The hub joins a plastic worm wheel of 25 teeth, a slipping brake and a lead screw, and passes 8.7 N m to the screw's 12 mm journal through a 4 x 4 x 20 key whose top stands 7.5 mm from the axis. From its rear face, where an 18 mm spacer presses, the moulded-on rim covers 0 to 12 mm, with tooth gaps down to 23.5 mm radius, and a bearing ring of 15 mm bore presses at 32 mm. Between them sit a 1,020 N disc spring of 40 x 20.4 mm on a hard seat at 12 mm, two brake plates at 13.35 and 28.05 mm, each 1.2 mm thick with 20.3 mm bore and two opposite tangs 2.8 mm wide reaching in to 8.7 mm radius, a loose drum of 20.2 mm bore between the plates, and a 20 x 1.2 circlip at 29.25 mm. The plates must turn with the hub yet slide; 20,000 a year, greased.

Most of this shape is constant along the axis, which suits pressed and sintered steel at 20,000 a year. The press forms a 42 mm flange with 25 flutes, one under each wheel tooth, and a 20 mm nose for the brake. The flange's side also seats the disc spring's outer edge.

What isn't pressed is machined. A groove 0.8 mm deep round the flange stops the plastic rim sliding off. Two slots 3 mm wide run back from the nose's end, so the plates' tangs slide in and turn with the hub; 2.5 mm of wall stays between slot and bore. Like the keyway, the slots lie along the axis and could be pressed too; here both are cut after sintering. The circlip's groove is 19 mm in diameter.

The bore is turned to 12.03 mm to slide over the journal, and the keyway is broached right through. The key's force is 8.7 N m / 6 mm = 1,450 N, about 60 MPa on its side. Both end faces are 32 mm apart, because the hub is clamped in the bearing stack.

The part in CadQuery (millimetres):

```python
"""Wheel hub."""

import cadquery as cq

LEAD_IN = 0.5
GEAR_X = 60
TEETH = 25
FACE = 12
HUB_X, HUB_L, HUB_D, HUB_NOSE, HUB_GROOVE = GEAR_X - FACE / 2, 32, 42, 20, (40.4, 4.5, 7.5)
FLUTES, FLUTE_R = TEETH, 1.5  # the hub backs the wheel's rim all round, and is driven by it through a flute under each tooth
HUB_BORE = 12.03  # slides over the screw's 12 mm journal
KEYWAY_W = 4.06
KEYWAY_TOP = 7.8
DISC_FITTED = 1.35
PLATE_T = 1.2
TANG_W = 2.8
TANG_R = 8.7
SLOT_W, SLOT_R, SLOT_END = TANG_W + 0.2, TANG_R - 0.2, FACE + 1.55  # two slots in the hub's nose take the tangs
DRUM_L = 13.5
CIRCLIP_T, CIRCLIP_GROOVE, CIRCLIP_SLOT = 1.2, 19, 1.3  # DIN 471 20 x 1.2
DISC_X = HUB_X + FACE
DRUM_X = DISC_X + DISC_FITTED + PLATE_T
CIRCLIP_X = DRUM_X + DRUM_L + PLATE_T


def turned(points):
    """An outline of (radius, z) revolved about z."""
    return cq.Workplane("XZ").polyline(points).close().revolve(360, (0, 0), (0, 1))


def hub_flutes():
    return (
        cq.Workplane("XY")
        .polarArray(HUB_GROOVE[0] / 2 + FLUTE_R + 0.1, 0, 360, FLUTES)
        .circle(FLUTE_R)
        .extrude(FACE)
    )


def make_wheel_hub():
    (floor, rear, front), slot = HUB_GROOVE, CIRCLIP_X + CIRCLIP_T - CIRCLIP_SLOT - HUB_X
    bore, rim, nose = HUB_BORE / 2, HUB_D / 2, HUB_NOSE / 2
    hub = turned([
        (bore + LEAD_IN, 0),
        (rim, 0),
        (rim, rear),
        (floor / 2, rear),
        (floor / 2, front),
        (rim, front),
        (rim, FACE),
        (nose, FACE),
        (nose, slot),
        (CIRCLIP_GROOVE / 2, slot),
        (CIRCLIP_GROOVE / 2, slot + CIRCLIP_SLOT),
        (nose, slot + CIRCLIP_SLOT),
        (nose, HUB_L - LEAD_IN),
        (nose - LEAD_IN, HUB_L),
        (bore + LEAD_IN, HUB_L),
        (bore, HUB_L - LEAD_IN),
        (bore, LEAD_IN),
    ])
    hub = hub.cut(hub_flutes())
    keyway = cq.Workplane("XY").center(0, KEYWAY_TOP / 2).rect(KEYWAY_W, KEYWAY_TOP).extrude(HUB_L)
    hub = hub.cut(keyway)
    for side in (-1, 1):
        plane = cq.Plane(origin=(side * SLOT_R, 0, HUB_L), xDir=(0, 0, 1), normal=(side, 0, 0))
        hub = hub.cut(
            cq.Workplane(plane).slot2D(2 * (HUB_L - SLOT_END) + SLOT_W, SLOT_W).extrude(HUB_NOSE / 2)
        )
    return hub


result = make_wheel_hub()
```
